A finned 600 W air heater hangs in the blower housing on the roof of a food cabinet. It needs a removable mount that also closes the housing. The datum is the centre of the window in the housing's lid.

- Window 68 x 240 mm. Tapped M4 holes round it: 45 mm either side, at 40 and 120 mm before and behind the centre.
- A 1.5 mm silicone gasket lies between lid and mount. Damp air at 85 °C must not pass.
- The heater is 65 mm wide over its fins. Two M10 x 1 glands, 40 mm apart, sit 95 mm before the centre, with nuts on top.
- A thermal cut-out lies on the centre, held by two 2.9 mm tapping screws 24 mm apart. It must feel the heat if the air stops.
- An M5 earth stud is welded on 50 mm before the centre.
- 4,000 a year.

A flat plate does all of this, so it gets no folds: it is laser-cut from 1.52 mm stainless 304. Damp air touches its underside, and the earth stud welds to it directly.

It measures 108 x 264 mm. That covers the window by 20 mm at the sides and 12 mm at the ends, which is the gasket's land. The eight 4.8 mm screw holes lie in the side lands, 11 mm outside the window and 9 mm from the plate's edge.

The heater hangs from two 10.3 mm holes. It is narrower than the window, so plate, heater and cut-out lift out together after eight screws.

The cut-out sits in the middle, above the heater, between its two legs. If the air stops, heat rises to that spot. Its two holes are 2.4 mm, so that the 2.9 mm screws cut their own thread in the plate.

The part in CadQuery (millimetres):

```python
"""Heater plate."""

import cadquery as cq

PLATE = 1.52
SMALL_PILOT = 2.4
CLEAR = 4.8
GLAND_HOLE = 10.3
HEATER_LEGS = 40
HEATER_Y = -95
HEATER_PLATE = (108, 264)
LIMIT_PITCH = 24

HEATER_GLANDS = [(-HEATER_LEGS / 2, HEATER_Y), (HEATER_LEGS / 2, HEATER_Y)]
LIMIT_HOLES = [(-LIMIT_PITCH / 2, 0), (LIMIT_PITCH / 2, 0)]

plate = (
    cq.Workplane("XY")
    .box(*HEATER_PLATE, PLATE, centered=(True, True, False))
    .faces(">Z")
    .workplane(origin=(0, 0, 0))
    .rarray(90, 80, 2, 4)
    .hole(CLEAR)
    .pushPoints(HEATER_GLANDS)
    .hole(GLAND_HOLE)
    .pushPoints(LIMIT_HOLES)
    .hole(SMALL_PILOT)
)

result = plate
```
